The headstock carries the spindle of a rotary cable-stripping head on a sliding carriage. Lengths run rearward from the front bearing's front face.

- Bearings: two 7009, 45 x 75 x 16 mm, back to back; a spacer holds their inner rings 74 mm apart.
- Carriage plate: flat, 115 mm below the spindle's axis. The axis must be parallel to it, and keep its place when the headstock is refitted.
- Load: 1000 N of cable pull plus 724 N of blade thrust, both forward along the axis; 1000 rpm.
- A rubber buffer with an M6 stud, 38 mm above the plate on the rear face, stops a slide behind.
- A belt shield lies on the rear face, held by two M4 screws 84 mm below the axis and 36 mm to each side of it.
- The top, 50 mm above the axis, carries a sensor bracket on two M4 screws at 10.8 mm, 13 mm to each side, and two cable tie mounts, each on an M4 screw at 81.5 mm, 22 mm to each side.
- Room: the spindle's 80 mm flange begins 4 mm ahead of the front bearing, and a belt wheel 113 mm across begins at 113 mm. To the sides, other drives leave 70 mm on the left of the axis and 57 mm on the right.
- Yearly need: 150, for indoor machines.

Two preloaded bearings need seats that are in line, so one block holds both. It is milled from 6061, 100 mm wide, 110 mm long and 165 mm high. The sole is cut first and lies against the vice's fixed jaw while the seats are bored, which makes the spindle parallel to the carriage.

Each 75 mm seat is 18 mm deep and ends at a shoulder left by the 68 mm through bore. The shoulders are 74 mm apart, like the spacer. The bearings sit 2 mm below the faces, so the block stays 2 mm clear of the spindle's flange. At the seats 12.5 mm of wall remains on each side.

The forward load tips the block about its front edge. The two rear screws, 95 mm from that edge, take 1724 N x 115/95 = 2090 N, about 1 kN each. Four M8 screws, threaded 18.5 mm into the sole, carry that easily. Two 8 mm dowel holes in the sole bring the block back to its place.

The part in build123d (millimetres):

```python
"""Headstock. Origin on the spindle's axis, in the block's front face, 2 mm ahead of the front bearing; y runs rearward, z up.
Sizes named _S count from the stripping head's face, 410 mm ahead of this origin."""

from build123d import *

PITCH = {3: 0.5, 4: 0.7, 5: 0.8, 6: 1, 8: 1.25, 10: 1.5}
LEAD_IN = 0.4
TIE_EAR = 13.5
CAB_Z1 = 708
AXIS_Z = 930
BED_T = 18
BED_SEAT_H = 2
BED_Z0 = CAB_Z1 + BED_SEAT_H
BED_Z = BED_Z0 + BED_T
BLOCK_H = 30
RISER_H = 42
SENSOR_FEET = [(-22, -13), (-22, 13)]
PLATE_T = 15
PLATE_Z0 = BED_Z + BLOCK_H + RISER_H
PLATE_Z = PLATE_Z0 + PLATE_T
CENTRE_H = AXIS_Z - PLATE_Z
STOCK_W, STOCK_S0, STOCK_S1 = 100, 410, 520
STOCK_SCREWS = [(s * 36, y) for s in (-1, 1) for y in (STOCK_S0 + 15, STOCK_S1 - 15)]
STOCK_DOWELS = [(s * 36, (STOCK_S0 + STOCK_S1) / 2) for s in (-1, 1)]
SPINDLE_BEARING_D = 75
SPINDLE_BEARING_W = 16
STOCK_BORE = 68
SPINDLE_FLANGE_S = 396
STOCK_BUFFER_Z = 38
STOCK_TIE_X = 22
STOCK_TIE_S = 480
SPINDLE_HOME_S = SPINDLE_FLANGE_S + 4.8
SHIELD_SCREWS = [(-36, -84), (36, -84)]
UP = (0, 0, 1)
DOWN = (0, 0, -1)
FRONT = (0, -1, 0)
BACK = (0, 1, 0)
RIGHT = (1, 0, 0)
ON = (Align.CENTER, Align.CENTER, Align.MIN)
SIDES = (-1, 1)


def facing(at, way, x=None):
    """A place whose z axis looks along way."""
    way = Vector(way).normalized()
    x = Vector(x or (BACK if abs(way.X) > 0.9 else RIGHT))
    return Plane(at, x_dir=x - way * x.dot(way), z_dir=way).location


def block(x0, x1, y0, y1, z0, z1, mode=Mode.ADD):
    with Locations(((x0 + x1) / 2, (y0 + y1) / 2, (z0 + z1) / 2)):
        Box(abs(x1 - x0), abs(y1 - y0), abs(z1 - z0), mode=mode)


def rounds(points, way, d, length, mode=Mode.ADD):
    with Locations(*[facing(p, way) for p in points]):
        Cylinder(d / 2, length, align=ON, mode=mode)


def holes(points, way, d, depth):
    rounds(points, way, d, depth, Mode.SUBTRACT)


def bored(points, way, d, depth):
    """Seats, with a lead-in."""
    holes(points, way, d, depth)
    with Locations(*[facing(p, way) for p in points]):
        Cone(d / 2 + LEAD_IN, d / 2, LEAD_IN, align=ON, mode=Mode.SUBTRACT)


def tapped(points, way, m, depth, drilled=holes):
    """Blind threads, drilled three pitches deeper."""
    holes(points, way, m, depth)
    drilled(points, way, round(m - PITCH[m] + 0.01, 1), depth + 3 * PITCH[m])


STOCK_TIE_SCREWS = [Vector(s * STOCK_TIE_X, STOCK_TIE_S + TIE_EAR, AXIS_Z + STOCK_W / 2) for s in SIDES[::-1]]
SPINDLE_HOME = Pos(0, SPINDLE_HOME_S, AXIS_Z + STOCK_W / 2) * Rot(0, 0, -90)
SPINDLE_HOME_SCREWS = [(SPINDLE_HOME * Pos(at)).position for at in SENSOR_FEET]

length, seat = STOCK_S1 - STOCK_S0, SPINDLE_BEARING_W + 2
with BuildPart() as stock:
    block(-STOCK_W / 2, STOCK_W / 2, 0, length, -CENTRE_H, STOCK_W / 2)
    chamfer(stock.edges().filter_by(Axis.Y).group_by(Axis.Z)[-1], 20)
    holes([(0, 0, 0)], BACK, STOCK_BORE, length)
    for y, way in ((0, BACK), (length, FRONT)):
        bored([(0, y, 0)], way, SPINDLE_BEARING_D, seat)  # housing seat 7009
    tapped([(x, y - STOCK_S0, -CENTRE_H) for x, y in STOCK_SCREWS], UP, 8, 21)
    holes([(x, y - STOCK_S0, -CENTRE_H) for x, y in STOCK_DOWELS], UP, 8, 14)
    tapped([(0, length, STOCK_BUFFER_Z - CENTRE_H)], FRONT, 6, 13)
    tapped([(x, length, z) for x, z in SHIELD_SCREWS], FRONT, 4, 9)
    tapped([at - (0, STOCK_S0, AXIS_Z) for at in STOCK_TIE_SCREWS + SPINDLE_HOME_SCREWS], DOWN, 4, 9)

result = stock.part
```
